A palletizer's bed stands on eight feet, and under each foot a plate on the concrete takes the load. Design that plate; 480 are needed a year.

Datum: the foot's M20 hold-down stud, with x pointing away from the bed.
- The stud screws into the plate at (0, 0).
- Two M20 jack screws press on its top at (0, ±75).
- The foot covers x -145 to 45 and y ±110; its underside is 95 mm above the floor.
- M20 concrete anchors hold the plate. They are drilled from above, through the plate, with the bed already standing.
- Along one side of the bed a cable tray runs over the plates, at x -25 to 115 and 165 mm above the floor. It is screwed to arms that are welded to the bed; at one plate such an arm, its top at the same 165 mm, reaches out to x = 105 and covers y 100 to 160.
- Worst loads: 8 kN down on the jack screws, 3 kN up on the stud, 1.5 kN sideways.
- Dusty indoor floor, washed now and then.

The anchors have to be drilled beside the foot, so I put two at x = 105, y = ±80. That is 60 mm outside the foot's edge, with room for a drill as long as the cable tray is off, so on that side the anchors are set before the tray is screwed on. At the plate with the tray's arm the chuck has to stay above the arm, which takes a bit with 400 mm of working length.

An upward pull of 3 kN on the stud then bends the plate over 105 mm: 315 N m. Across the anchor holes 196 mm of width is left, and at 20 mm thick the stress is 24 MPa. The same 20 mm gives the stud one diameter of thread, so no nut is needed under the plate, where nobody could reach it.

The plate is 210 x 240 mm. That leaves 45 mm of steel beyond each jack screw and 40 mm beyond the anchors. The anchor holes are 22 mm, to forgive a drill that wanders in concrete.

It is laser cut from S235 with 10 mm corners, then drilled, tapped and painted.

The part in build123d (millimetres):

```python
"""Floor plate, drawn about its middle with its underside on z = 0: the stud's thread, here called "anchor", lies at x = -40."""

from collections import namedtuple
from build123d import *

Z = Vector(0, 0, 1)
LOW = (Align.CENTER, Align.CENTER, Align.MIN)
SIDES = (-1, 1)
PITCH = {4: 0.7, 5: 0.8, 6: 1, 8: 1.25, 10: 1.5, 12: 1.75, 16: 2, 20: 2.5}
CLEARANCE = {4: 4.5, 5: 5.5, 6: 6.6, 8: 9, 10: 11, 12: 13.5, 16: 17.5, 20: 22}
COUNTERBORE = {5: 9.5, 6: 11, 8: 15, 10: 18}
ANCHOR_X = 475
FLOOR_L, FLOOR_W, FLOOR_T, FLOOR_X, FLOOR_HOLE_X, FLOOR_HOLE_SPAN = 210, 240, 20, 515, 580, 160
Holes = namedtuple("Holes", "kind d points along depth through screw sink pitch lead", defaults=[0])


def at(point, up=Z, ahead=None):
    """A place whose z points up and whose x points ahead."""
    return Plane(origin=point, x_dir=ahead, z_dir=up).location


def on(z, points):
    return [(x, y, z) for x, y in points]


def clear(screw, points, depth, along=-Z, sink=0):
    """Clearance holes for that screw, counterbored sink deep."""
    return Holes("plain", CLEARANCE[screw], points, along, depth, True, screw, sink, 0)


def tapped(screw, points, depth, along=-Z, through=True, pitch=None):
    return Holes("tap", screw, points, along, depth, through, screw, 0, pitch or PITCH[screw])


def pilot_hole(holes):
    """The drill that goes ahead of tap or reamer, and how deep its full diameter runs in a blind hole."""
    if holes.kind == "tap":
        return round(holes.d - holes.pitch + 0.01, 1), holes.depth + 2 * holes.pitch
    if holes.kind == "ream":
        return round(holes.d) - (0.2 if holes.d <= 13 else 0.5), holes.depth + 0.5
    return holes.d, holes.depth


def drill(patterns):
    """Cuts patterns of holes in the piece that is being built."""
    for holes in patterns.values():
        mouths = [at(point, holes.along) for point in holes.points]
        with Locations(*mouths):
            Cylinder(holes.d / 2, holes.depth, align=LOW, mode=Mode.SUBTRACT)
            if holes.sink:
                Cylinder(COUNTERBORE[holes.screw] / 2, holes.sink, align=LOW, mode=Mode.SUBTRACT)
            if holes.lead:
                Cone(holes.d / 2 + holes.lead, holes.d / 2 - holes.lead, 2 * holes.lead, align=LOW, mode=Mode.SUBTRACT)
        if not holes.through:
            d, depth = pilot_hole(holes)
            with Locations(*mouths):
                Cylinder(d / 2, depth, align=LOW, mode=Mode.SUBTRACT)
            with Locations(*[mouth * Pos(0, 0, depth) for mouth in mouths]):
                Cone(d / 2, 0, 0.3 * d, align=LOW, mode=Mode.SUBTRACT)


FLOOR_PLATE_HOLES = {"anchor": tapped(20, [(ANCHOR_X - FLOOR_X, 0, FLOOR_T)], FLOOR_T),
                     "floor": clear(20, on(FLOOR_T, [(FLOOR_HOLE_X - FLOOR_X, s * FLOOR_HOLE_SPAN / 2) for s in SIDES]), FLOOR_T)}  # for M20 concrete anchors

with BuildPart() as plate:
    with BuildSketch():
        RectangleRounded(FLOOR_L, FLOOR_W, 10)
    extrude(amount=FLOOR_T)
    drill(FLOOR_PLATE_HOLES)

result = plate.part
```
